This piece is the mock screen of a television-shaped speaker: it must look like a dark screen, let the sound out and stop a thumb that presses with 30 N. It lies in a recess 50.5 x 46.5 mm with 10.25 mm corners, 0.9 deep, whose floor has a 36 mm round opening in the middle; the loudspeaker's surround sits 1.6 behind that floor and must not be touched. A frame with a 46 x 42 window, corners 8, covers the edge from the front, at least a quarter of the area over the opening must be open, and 100,000 are made a year.

A thin sheet has to be stiff and open at once, which suits pierced aluminium 5052-H32, 0.8 mm thick, blanked from strip and painted dark. Holes of 1.8 mm at a staggered 3.2 mm pitch give 0.907 x (1.8 / 3.2)² = 29% open area. The webs are 1.4 mm, wider than the sheet is thick, so the punches leave them flat.

The sheet spans only the 36 mm opening. Under a 10 mm fingertip, solid sheet resting on the edge would see 3 x 30 / (2π x 0.8²) x (1 + 1.33 ln 3.6) = 60.5 MPa. Over the webs that becomes 60.5 x 3.2 / 1.4 = 138 MPa, against a yield of about 190.

The outline is 50 x 46 mm, 0.25 clear all round. Every hole lies whole within the window, so the frame cuts none and the 2 mm border stays solid for glue.

The part in FreeCAD (millimetres):

```python
"""Grille. The mock screen"""

import math
import FreeCAD as App
import Part
from FreeCAD import Vector

SCREEN = (46, 42)
SCREEN_R = 8
GRILLE_T = 0.8
GRILLE_LAP = 2
MESH_D = 1.8
MESH_PITCH = 3.2


def mesh_holes():
    """Centres of the staggered holes that lie within the screen."""
    rise, count = MESH_PITCH * math.sin(math.radians(60)), int(max(SCREEN) / MESH_PITCH)
    grid = [((i + j % 2 / 2) * MESH_PITCH, j * rise) for j in range(-count, count) for i in range(-count, count)]
    past = lambda v, size: max(abs(v) - size / 2 + SCREEN_R, 0)
    return [(x, y) for x, y in grid if math.hypot(past(x, SCREEN[0]), past(y, SCREEN[1])) <= SCREEN_R - MESH_D / 2]


length, width = SCREEN[0] + 2 * GRILLE_LAP, SCREEN[1] + 2 * GRILLE_LAP
plate = Part.makeBox(length, width, GRILLE_T, Vector(-length / 2, -width / 2, 0))
corners = [e for e in plate.Edges if e.BoundBox.ZLength > GRILLE_T / 2]
plate = plate.makeFillet(SCREEN_R + GRILLE_LAP, corners)

holes = [Part.makeCylinder(MESH_D / 2, GRILLE_T + 2, Vector(x, y, -1)) for x, y in mesh_holes()]
grille = plate.cut(holes)

result = grille
Part.show(result)
```
